This rod displaces the air in a 20 to 300 µL pipette. Heights are in mm from the underside of the carrier that moves it, with the carrier at its start position.

It runs through a 3.5 x 1.5 O-ring centred at −39.2 and a 3.55 guide bore just above. The carrier moves 35 up and 21 down. The rod must never leave the seal, nor touch the chamber's floor at −100, where the bore is 4.0 across.

The carrier is a plate with a 4.3 hole. A spring stands on it from 2.2 to 8.2 and pushes up on a 0.5 thick washer with 8.5 N. The rod must hang on this spring without end play and stay free sideways. Standard 2.3 mm retaining clips, 0.6 thick, are available.

Drag is up to 3.5 N. Water and ethanol vapour reach it. Allow for 3,000 a year.

Every micrometre of diameter enters the dose and the seal rubs on the surface, so the rod is 316 stainless, turned at the ends, then ground and polished to 3.5 ± 0.005 mm.

Its lower end is 78 mm below the carrier. With the carrier fully up, the seal's centre is 74.2 below it, so the rod is still through. With it fully down, 1 mm remains to the chamber's floor.

Two grooves, 2.3 mm across and 0.65 wide, take the clips. One clip bears on the carrier's underside and the other on top of the washer, so the spring pulls the rod up against the plate. Its 8.5 N exceeds the 3.5 N of drag, and the joint never opens. Clips leave the rod free to float sideways in its hole.

The lower end is tapered over 1 mm so that it enters the O-ring without cutting it. The rod is 88.8 mm long.

The model, in OpenSCAD:

```openscad
// Piston. z = 0 is its lower end, 78 below the carrier's underside.
// DECK_Z (the carrier's underside) and PISTON_END (the rod's lower end) are heights from the end of the pipette's nozzle.

$fn = 96;

NOZZLE_L = 121.5;
// the carrier's travel down: until it meets the tip ejector, on with the ejector, and to spare before the stop
IDLE = 5.5;
EJECT = 14;
OVERRUN = 1.5;
EJECTED = -(IDLE + EJECT);
LOWEST = EJECTED - OVERRUN;
PISTON_D = 3.5;  // 9.62 µL a millimetre
PISTON_END = 72;
PISTON_HEAD = 1.5;
PISTON_CHAMFER = 0.3;
PISTON_LEAD_IN = [0.35, 1];
CLIP_GROOVE = 2.3;  // DIN 6799 2.3
CLIP_T = 0.6;
GROOVE_W = 0.65;
PISTON_WASHER_T = 0.5;
PRELOAD_L = 6;
SHELF_T = 4.5;
DECK_T = 3;
SPRING_POCKET = 0.8;
FOOT_H = 3;
DECK_Z = NOZZLE_L + SHELF_T + FOOT_H - LOWEST;
PISTON_SPRING_Z = DECK_T - SPRING_POCKET;
CLIPS = [-CLIP_T, PISTON_SPRING_Z + PRELOAD_L + PISTON_WASHER_T];
GROOVES = [for (z = [CLIPS[0], CLIPS[1] + CLIP_T - GROOVE_W]) DECK_Z - PISTON_END + z];
PISTON_L = GROOVES[1] + GROOVE_W + PISTON_HEAD;

// An outline of (radius, z) revolved about z.
module turned(points) {
    rotate_extrude()
        polygon(points);
}

module piston() {
    r = PISTON_D / 2;
    root = CLIP_GROOVE / 2;
    rise = PISTON_LEAD_IN[0];
    lead_in = PISTON_LEAD_IN[1];
    grooves = [
        for (z = GROOVES)
            each [[r, z], [root, z], [root, z + GROOVE_W], [r, z + GROOVE_W]]
    ];
    turned([
        [0, 0],
        [r - rise, 0],
        [r, lead_in],
        each grooves,
        [r, PISTON_L - PISTON_CHAMFER],
        [r - PISTON_CHAMFER, PISTON_L],
        [0, PISTON_L]
    ]);
}

piston();
```
